- Carries a tricycle's seat along its main beam, and locks where the rider wants it.
- Beam: 50 mm square steel tube with 4 mm corners, powder-coated. Its centre line is the datum.
- Above: a 16 mm steel pivot tube, 55 mm long, lies across the beam and carries the seat.
- Below: a 6 mm clamping rod crosses 34 mm under the datum. A hand lever pulls on it.
- At each side a 6 mm steel plate stiffens the part against the rod's pull.
- Loads: 3,340 N down in a pothole; 1,000 N along the beam from a hard pedal push.
- It must slide freely when the lever is open.
- Outdoors, with grit on the beam. Yearly need: 1,500.

Sliding freely and gripping hard call for a part that can flex. It is a U of 2 mm S355 hung over the beam: the top rests flat on it and passes the rider's weight straight down, while the two legs, hinged by the thin bends at the top, can be squeezed against its sides.

Inside it is 50.6 mm wide, so 0.3 mm a side lets it slide over the coating, and the legs have only that far to close. Its inner corners follow the beam's 4 mm radius.

The legs reach 43 mm below the centre line, 9 mm past the centres of the rod's 6.6 mm holes, and their lower corners are rounded to 9 mm. The U is 52 mm long, about as long as the beam is wide, which steadies it against tipping.

The blank is laser-cut with its holes and formed over a mandrel. Pivot tube and side plates are then welded on.

The part in CadQuery (millimetres):

```python
"""Seat mount."""

import cadquery as cq

BEAM_W = 50
BOX_R = 4
MOUNT_L = 52
MOUNT_T = 2
MOUNT_LEG = 43
MOUNT_EAR_R = 9
BINDER_Z = -34
MOUNT_W = BEAM_W + 0.6  # it slides on the coated beam until the binder draws its legs in
BINDER_HOLE = 6.6

inside = (
    cq.Workplane("XY", origin=(0, 0, -MOUNT_LEG))
    .box(MOUNT_L, MOUNT_W, MOUNT_LEG + BEAM_W / 2, centered=(True, True, False))
    .edges("|X and >Z")
    .fillet(BOX_R)
)

part = (
    cq.Workplane("XY", origin=(0, 0, -MOUNT_LEG))
    .box(
        MOUNT_L,
        MOUNT_W + 2 * MOUNT_T,
        MOUNT_LEG + BEAM_W / 2 + MOUNT_T,
        centered=(True, True, False),
    )
    .edges("|X and >Z")
    .fillet(BOX_R + MOUNT_T)
    .cut(inside)
    .edges("|Y and <Z")
    .fillet(MOUNT_EAR_R)
)

binder_hole = (
    cq.Workplane("XZ", origin=(0, 0, BINDER_Z))
    .circle(BINDER_HOLE / 2)
    .extrude(BEAM_W, both=True)
)

result = part.cut(binder_hole)
```
